- Job: an air cylinder shoots this pin up into a sliding table to lock it at its station. Stops position the table to within 0.5 mm; the pin must not shift it.
- Heights from the cylinder's mounting face: rod end at 7 mm when down, with an M8 inside thread 14 mm deep; stroke 25 mm.
- A bronze guide, bore 16 mm, runs from 25 to 90 mm.
- The table lies from 107 to 127 mm and has a 17 mm hole. The pin must clear it when down and stay below its top when up.
- Worst load: 1,680 N sideways from the table's drive.
- Greasy, with some grit. Thirty a year.

The two end positions fix the length. A 93 mm body puts the tip at 100 mm when down, 7 mm under the table, and at 125 mm when up, 2 mm below its top.

The diameter is 15.9 mm: a running fit in the guide, and 0.55 mm of play all round in the table, so a station 0.5 mm off is not pushed. The last 8 mm taper to 11.9 mm to lead the pin in, which leaves 10 mm of full diameter in the plate.

The side load acts about 22 mm above the guide: 1,680 × 22 / 395 mm³ = 94 MPa, well within C45. I turn the ends, then harden and grind the body against grit. The M8 stud is 12 mm long, with an undercut so that the shoulder seats on the rod. A smooth round pin would give a spanner no hold, so the stud couldn't be tightened properly and might work loose. So the last 6 mm of the taper have two flats, 10 mm across, which I mill before hardening. With the pin down they lie from 94 to 100 mm, clear above the guide. The taper is 14.9 mm thick where they end, so their steps still enter the table's hole up to 1.05 mm off centre.

The part in OpenSCAD (millimetres):

```openscad
// Lock pin.
//
// z = 0 is the shoulder that seats on the rod, 7 mm above the cylinder's mounting face when down.
// FRAME_TOP, BED_Z (the mounting face) and LOCK_TOP (the tip when down) are heights above the floor.

$fn = 96;

FRAME_TOP = 680;
BED_CUT = 2;
BED_Z = FRAME_TOP - BED_CUT;
LOCK_D = 15.9;
LOCK_TOP = 778;
LOCK_OUT = 7;
// for a spanner: across, and down from the tip
FLATS = 10;
FLATS_L = 6;

length = LOCK_TOP - BED_Z - LOCK_OUT;
r = LOCK_D / 2;

module pin() {
    difference() {
        rotate_extrude()
            polygon([
                [0, -12], [3, -12], [4, -11], [4, -3], [3, -3], [3, 0],
                [r, 0], [r, length - 8], [r - 2, length], [0, length]
            ]);
        for (s = [-1, 1])
            translate([0, s * (FLATS + r) / 2, length])
                cube([2 * r, r, 2 * FLATS_L], center = true);  // milled before hardening
    }
}

pin();
```
